Design the fairing behind a 78 mm propeller hub. It also clamps the hub forward and carries reverse thrust, 490 N, so taking it off must free the propeller. Datum is the hub's aft face; distances run aft, in mm.

The hub's face is flat from 73 to 76 across. Inside your part turns a stainless sleeve, 71.94 across as far as 35.5. It then tapers at 15° a side to 58.6 at 60.5, where it has a flat wall with six M3 threads at radius 21.2, the first in line with the key. A boss 33 across continues to 78.5, and a cap 32.6 across behind it must stay in place while your part comes off.

Seawater to 850 m, 1,230 r/min. The flow should close smoothly behind the hub. 150 a year.

Acetal doesn't corrode, takes up little water and is light at the far end of the rotor. At 150 a year it is turned from bar, without a mould.

Outside, the cone keeps 78 for about 30 mm, bends in over a 40 mm radius, then tapers at 15° to a blunt end of about 55. It is 79 long and just covers the boss. Inside it follows the sleeve with 0.2 to 0.4 mm of room on diameter, which leaves a wall of 2.95 mm round the straight part. Its 33.3 bore passes over the cap.

The inner floor stops 0.5 mm short of the sleeve's wall, so the screws press the cone on the hub and not on the sleeve. The contact ring is about 340 mm², so reverse thrust gives 1.4 MPa.

Six M3 screws sit in 6 mm counterbores, 6 deep, with 12 mm of acetal under their heads. Reverse thrust puts 82 N on each, about 5.6 MPa under the head. Tightening loads the acetal more: the usual 1 N·m for M3 would pull about 1,700 N and crush it, at 114 MPa against a yield of about 65. So the screws are set to 0.2 N·m, with thread locker. Each then pulls about 330 N, four times its share of the thrust, with 23 MPa under the head. Together they press the cone on the hub with about 2,000 N, which puts 5.9 MPa on the contact ring, more than reverse thrust does but far below yield.

The part in FreeCAD (millimetres):

```python
"""Tail cone.

z = 0 is its aft end and Z points forward, so the hub's aft face, from which the brief measures aft, is at z = 79.
Names in _AT are places along the thruster's axis, also counted forward; there the hub's aft face is at -62.5.
"""

import math
import FreeCAD as App
import Part
from FreeCAD import Vector

HUB_D = 78
TAPER = 15  # degrees a side
EDGE = 0.5
SLEEVE_TAIL_D = 72
SLEEVE_BOSS_D = 33
SLEEVE_WALL_AT = -123
CUP_FLANGE_T, RUNNING_GAP, FRONT_RING_L, HUB_L, CONE_L = 6, 0.8, 17.7, 38, 79
CONE_STRAIGHT_L, CONE_BLEND_R, CONE_EDGE_R = 35.5, 40, 4
CONE_SCREWS, CONE_SCREW_AT, CONE_COUNTERBORE = (21.2, 6, 0), -135.5, 6  # draw the cone against the hub
FRONT_RING_AT = -CUP_FLANGE_T - RUNNING_GAP - FRONT_RING_L
HUB_AT = FRONT_RING_AT - HUB_L
CONE_AT = HUB_AT - CONE_L
TAIL_TAPER_AT = HUB_AT - CONE_STRAIGHT_L
CLEAR = {3: 3.4, 4: 4.5, 6: 6.6}


def tan(degrees):
    return math.tan(math.radians(degrees))


def bevel(before=EDGE, after=None):
    """A chamfer on a profile's corner: how far it reaches along the edge before it and after it."""
    return before, after or before


SLEEVE_WALL_D = SLEEVE_TAIL_D - 2 * (TAIL_TAPER_AT - SLEEVE_WALL_AT) * tan(TAPER)
CONE_TAIL_D = HUB_D - 2 * (CONE_L - CONE_STRAIGHT_L) * tan(TAPER)
CONE_FLOOR_Z, CONE_TAPER_Z = SLEEVE_WALL_AT - 0.5 - CONE_AT, TAIL_TAPER_AT - 0.5 - CONE_AT  # short of the sleeve, so that it clamps the hub
CONE = (
    [(CONE_TAIL_D, 0, CONE_EDGE_R), (HUB_D, CONE_L - CONE_STRAIGHT_L, CONE_BLEND_R), (HUB_D, CONE_L, bevel(0.3))],
    [(SLEEVE_BOSS_D + 0.3, 0, bevel()), (SLEEVE_BOSS_D + 0.3, CONE_FLOOR_Z, bevel()), (SLEEVE_WALL_D + 0.1, CONE_FLOOR_Z), (SLEEVE_TAIL_D + 0.1, CONE_TAPER_Z),
     (SLEEVE_TAIL_D + 0.1, CONE_L, bevel())])


def contour(profile):
    """The corners of a profile's closed half section, each as one point, the two ends of a bevel or three points of an arc."""
    outside, inside = profile
    corners = [*outside, *((*p[:2], p[2][::-1]) if p[2:] and isinstance(p[2], tuple) else p for p in inside[::-1])]
    spots, path = [Vector(p[0] / 2, 0, p[1]) for p in corners], []
    for k, (corner, spot) in enumerate(zip(corners, spots)):
        back, on = (spots[k - 1] - spot).normalize(), (spots[(k + 1) % len(spots)] - spot).normalize()
        if not corner[2:]:
            path.append([spot])
        elif isinstance(corner[2], tuple):
            path.append([spot + back * corner[2][0], spot + on * corner[2][1]])
        else:
            radius, half = corner[2], back.getAngle(on) / 2
            reach = radius / math.tan(half)
            middle = spot + (back + on).normalize() * (radius / math.sin(half) - radius)
            path.append([spot + back * reach, middle, spot + on * reach])
    return path


def half_section(profile):
    """The face that a turned piece is revolved from."""
    path = contour(profile)
    edges = []
    for corner, following in zip(path, path[1:] + path[:1]):
        if len(corner) == 3:
            edges.append(Part.Arc(*corner).toShape())
        elif len(corner) == 2:
            edges.append(Part.LineSegment(*corner).toShape())
        edges.append(Part.LineSegment(corner[-1], following[0]).toShape())
    return Part.Face(Part.Wire(edges))


def pattern(radius, count, start):
    """The places of a bolt circle."""
    angles = [math.radians(start + k * 360 / count) for k in range(count)]
    return [Vector(radius * math.cos(a), radius * math.sin(a), 0) for a in angles]


def drilled(shape, places, d, depth):
    return shape.cut([Part.makeCylinder(d / 2, depth, place) for place in places])


cone = half_section(CONE).revolve(Vector(0, 0, 0), Vector(0, 0, 1), 360)
screws = pattern(*CONE_SCREWS)
cone = drilled(cone, screws, CLEAR[3], CONE_FLOOR_Z)
cone = drilled(cone, screws, CONE_COUNTERBORE, CONE_SCREW_AT - CONE_AT)

result = cone
Part.show(result)
```
